Lying in a pocket 16.2 mm wide and 5 mm deep, from x = -29.5 to 42, this piece carries a clamp lever's shaft and the flat on which thin work 8 mm wide is clamped, centred on y = 0 with its root end at x = -10.5. With z from its underside, two M3 screws enter 6 mm at x = -14 and 11.5; two bushes with 7.97 mm barrels and flanges up to 11 mm lie on an axis at x = -2.5, z = 14.5, flange backs 11 mm apart; the lever's toe lands at x = -17, z = 22 and its heel at z = 7.5 from x = 7.5 to 14.4; a 6.5 mm spring stands at x = 19.5, z = 1.5; and a 2 mm stop pin sits in the front wall at x = 3.4, z = 12.3. A hard press puts 482 N under the heel and lifts the bushes with 382 N; alcohol wipes it, and 50 are made yearly.

Work slides over this piece all day and alcohol wipes it, so it is 303 stainless. It is milled from bar in one piece, which ties anvil height, heel floor and shaft axis together without joints.

A 16 mm width leaves 2.5 mm walls beside the 11 mm slot. Both bush seats are bored in one pass. The wall is 1.5 mm high over each seat. With half of 382 N on a fixed strip 8 mm long, that is about 204 MPa, below the yield near 240 MPa.

The slot's end corners have a 3 mm radius, which would foul the bush flanges, so 4 mm reliefs are cut there. A fence 0.5 mm high with a 3 mm ear locates the work sideways, and a 1.2 mm end wall stops its root.

The spring stands in a 7 mm bore with 1.5 mm left below. The M3 thread at x = 11.5 opens into the heel's floor, but the screw ends 1.5 mm short of it. Past x = 20.5 the walls slope down at 45°.

CAD program (build123d, mm):

```python
"""Channel. Origin on the underside, in the middle plane, over the base's centre."""

from math import cos, radians, sin
from build123d import *

PITCH = {2: 0.4, 2.5: 0.45, 3: 0.5, 4: 0.7}
RUN_OUT = 3  # pitches of core hole below a blind thread
BASE_H = 20
POCKET_DEPTH = 5
RELIEF_D = 4
PIVOT_X, PIVOT_Z = -2.5, 29.5
CHANNEL_W, CHANNEL_H, WALL = 16, 20, 2.5
CHANNEL_X0, CHANNEL_X1, SLOPE_X, END_R = -19.5, 40, 20.5, 7.5  # the round end falls at 45 degrees from SLOPE_X
CHANNEL_Z = BASE_H - POCKET_DEPTH
INSIDE_W = CHANNEL_W - 2 * WALL
FLOOR_H, SLOT_R = 7.5, 3  # the flat floor stops the lever's heel
NOOK_X, NOOK_Y = -6.9, 4  # drilled corner reliefs for the bushes' flanges
TROUGH_X, TROUGH_R = 17, 5  # from here on the floor is round
SEAT_BORE, SEAT_DEPTH = 7, 6  # under the flat floor
FIXING_XS, FIXING_THREAD = (-14, 11.5), 8  # M3
ANVIL_L, ANVIL_W, ANVIL_H = 10.5, 10.5, 22
ANVIL_X1 = CHANNEL_X0 + ANVIL_L
EAR_L, EAR_T, EAR_H, EAR_R = 3, 1.2, 3, 1
FENCE_H = 0.5  # runs on from the ear, height
END_WALL_T, END_WALL_H, END_WALL_GAP = 1.5, 1.2, 3.2  # under the lever's throat; the gap frees the work's corner
BUSH_D = 8
STOP_D = 2
STOP_R = 6.3
STOP_ANGLE = -20
STOP_X, STOP_Z = STOP_R * cos(radians(STOP_ANGLE)), STOP_R * sin(radians(STOP_ANGLE))
PUSH_X = 19.5
DOWNWARD = Rot(X=180)
NOOKS = [(NOOK_X, side * NOOK_Y) for side in (-1, 1)]


def tapped(d, depth):
    """A blind metric thread, at the locations in force."""
    CounterBoreHole((d - PITCH[d]) / 2, d / 2, depth, depth + RUN_OUT * PITCH[d])


def channel_plan():
    with BuildSketch() as plan:
        with Locations((CHANNEL_X0, 0)):
            Rectangle(CHANNEL_X1 - CHANNEL_X0, CHANNEL_W, align=(Align.MIN, Align.CENTER))
        fillet(plan.vertices().group_by(Axis.X)[-1], END_R)
    return plan.sketch


length = CHANNEL_X1 - CHANNEL_X0
with BuildPart() as trough:
    with Locations((TROUGH_X, 0, WALL)):
        Box(length, INSIDE_W, CHANNEL_H, align=(Align.MIN, Align.CENTER, Align.MIN))
    fillet(trough.edges(), TROUGH_R)
with BuildPart() as channel:
    with BuildSketch():
        add(channel_plan())
    extrude(amount=CHANNEL_H)
    with BuildSketch(Plane.XY.offset(FLOOR_H)) as slot:
        with Locations((ANVIL_X1, 0)):
            Rectangle(length, INSIDE_W, align=(Align.MIN, Align.CENTER))
        fillet(slot.vertices(), SLOT_R)
        with Locations(NOOKS):
            Circle(RELIEF_D / 2)
    extrude(amount=CHANNEL_H, mode=Mode.SUBTRACT)
    add(trough.part, mode=Mode.SUBTRACT)
    split(bisect_by=Plane((SLOPE_X, 0, CHANNEL_H), z_dir=(1, 0, 1)), keep=Keep.BOTTOM)
    with Locations((ANVIL_X1, ANVIL_W / 2, ANVIL_H)):
        Box(ANVIL_L, ANVIL_W, ANVIL_H - CHANNEL_H, align=Align.MAX)
        Box(ANVIL_L, EAR_T, FENCE_H, align=(Align.MAX, Align.MAX, Align.MIN))
        Box(EAR_L, EAR_T, EAR_H, align=(Align.MAX, Align.MAX, Align.MIN))
    fillet(channel.edges().filter_by(Axis.Y).group_by(Axis.Z)[-1], EAR_R)
    with Locations((ANVIL_X1, -ANVIL_W / 2, ANVIL_H)):
        Box(END_WALL_T, ANVIL_W - EAR_T - END_WALL_GAP, END_WALL_H, align=(Align.MAX, Align.MIN, Align.MIN))
    with Locations((PUSH_X, 0, FLOOR_H)):
        Hole(SEAT_BORE / 2, SEAT_DEPTH)
    with Locations(Plane.XZ.offset(CHANNEL_W / 2)), Locations((PIVOT_X, PIVOT_Z - CHANNEL_Z)):
        Hole(BUSH_D / 2)
        with Locations((STOP_X, STOP_Z)):
            Hole(STOP_D / 2, CHANNEL_W / 2)
    with Locations([Pos(x, 0) * DOWNWARD for x in FIXING_XS]):
        tapped(3, FIXING_THREAD)

result = channel.part
```
